We need 2,400 pivot pins a year for the rockers that lift a circuit breaker's contacts. From the middle plane of the rocker, two frame webs 8 mm thick begin 32 mm to either side, with 20 mm holes reamed in line, and the rocker turns on two plain bushes of 20 mm bore that reach from 11 to 31 mm on each side. The pin carries 8.2 kN while the breaker is closed and about 20 kN in the blow of opening, while the rocker swings 10° in each of 10,000 operations; it goes in from one side, in a narrow bay under the breaker, and must come out again for service.

The blow sets the strength. Each bush passes on 10 kN, 15 mm from the middle of its web: 150 N m, or 190 MPa in a 20 mm pin. 42CrMo4 takes that easily. It is hardened and ground because the bushes rub on it.

The pin is turned with a 25 mm head, 2.5 mm thick, and a journal of 19.96 mm that slides into the webs by hand. A relief groove under the head lets the grinding wheel run out. The grip is 80.4 mm for 80 mm over the webs.

An E-clip in a 12 mm groove holds the far end, so the pin can be taken out. That clip suits shafts of 13 to 18 mm, so the tip beyond the groove is turned down to 16 mm.

CAD program (CadQuery, mm):

```python
"""Rocker pin, along Z. Z = 0 is the underside of its head, which lies on the outer face of one web, 40 mm from the middle plane of the rocker; +Z runs toward the other web."""

from math import radians, tan
import cadquery as cq

RUN_OUT = 15  # the slope of a relief groove, in degrees
RUNNING = 0.04
WEB_T = 8
WEB_X = 32
PIN_TIP = 3.5
PIVOT_D = 20

PIN_HEAD = 2.5
PIVOT_GRIP = 2 * (WEB_X + WEB_T) + 0.4
stock = 0
d = PIVOT_D
grip = PIVOT_GRIP
groove = 12
width = 1.3
edge = 0.5

journal = d - RUNNING + 2 * stock
head = (d + 5) / 2
r = journal / 2
tip = min(journal, 16) / 2
end = grip + PIN_TIP

# A relief groove DIN 509 E 0.6 x 0.2, from the shoulder along the journal, which is drawn at its ground size (stock = 0).
floor = r - stock - 0.2

result = (
    cq.Workplane("XZ")
    .moveTo(0, -PIN_HEAD)
    .lineTo(head - edge, -PIN_HEAD)
    .lineTo(head, -PIN_HEAD + edge)
    .lineTo(head, 0)
    .lineTo(floor + 0.6, 0)
    .tangentArcPoint((floor, 0.6), relative=False)
    .lineTo(floor, 1.25)
    .lineTo(r, 1.25 + (r - floor) / tan(radians(RUN_OUT)))
    .lineTo(r, grip)
    .lineTo(groove / 2, grip)
    .lineTo(groove / 2, grip + width + 0.05)
    .lineTo(tip, grip + width + 0.05)
    .lineTo(tip, end - edge)
    .lineTo(tip - edge, end)
    .lineTo(0, end)
    .close()
    .revolve(360, (0, 0, 0), (0, 1, 0))
)
```
